- Holds the top of a folding parking leg behind a sprayer's hitch post. Two per machine, 800 a year.
- Datum: the leg's pivot axis, which runs across the machine.
- Post: its rear face, to which the socket is welded, is 33 mm in front, its foot 84 mm below. Nothing may hang lower.
- A frame member passes 68 mm above.
- Leg: 50 mm wide, 38 mm deep, with its head 20 mm above the pivot. It turns on a 51.6 mm long sleeve, clamped endways by an M12 bolt.
- A 12 mm pin crosses the leg 63.5 mm from the pivot. It must lock the leg upright, and swung back by 76° and by 99°.
- Loads: 1.3 kN down the leg; 200 N forwards or backwards at its foot, 466 mm below.
- Mud, rain and fertiliser.

Pivot and pin both want support on each side of the leg. An inverted U gives two cheeks and a roof from one strip, so the cheeks stay parallel without a jig to space them. The gap is 52 mm: 2 mm more than the leg, and close enough to the sleeve for the bolt to clamp it.

I bend it from 5 mm plate in S235, cut 115 mm wide. The cheeks reach from the post's face to 82 mm behind the pivot, which leaves about 13 mm of steel beyond the stowing holes. They end level with the post's foot. The roof's top is 46 mm up and clears the frame member.

A 200 N push at the foot becomes 200 × 466 / 63.5 = 1.5 kN at the pin. Shared by two cheeks, that is about 12 MPa of bearing. All four 12.8 mm holes are drilled through both cheeks at once, so that they line up.

The part in CadQuery (millimetres):

```python
"""Front socket."""

from math import cos, radians, sin
import cadquery as cq

PLATE = 5
SOCKET_GAP, SOCKET_NEAR, SOCKET_FAR, SOCKET_UP, SOCKET_DOWN = 52, 33, 82, 46, 84
LOCK_R, STOW, LEG_HOLE = 63.5, (76, 99), 12.8  # STOW: how far the leg is swung back when stowed, in degrees
SOCKET_W = SOCKET_GAP + 2 * PLATE


def block(width, top, radius):
    """A block as long as the socket, with its two long top edges rounded."""
    return (
        cq.Workplane("XY", origin=(0, -SOCKET_NEAR, -SOCKET_DOWN))
        .box(width, SOCKET_NEAR + SOCKET_FAR, SOCKET_DOWN + top, centered=(True, False, False))
        .edges("|Y and >Z")
        .fillet(radius)
    )


SOCKET_HOLES = [(0, 0), *((LOCK_R * sin(radians(a)), -LOCK_R * cos(radians(a))) for a in (0, *STOW))]

holes = cq.Workplane("YZ").pushPoints(SOCKET_HOLES).circle(LEG_HOLE / 2).extrude(SOCKET_W, both=True)

result = (
    block(SOCKET_W, SOCKET_UP, 2 * PLATE)
    .cut(block(SOCKET_GAP, SOCKET_UP - PLATE, PLATE))
    .cut(holes)
)
```
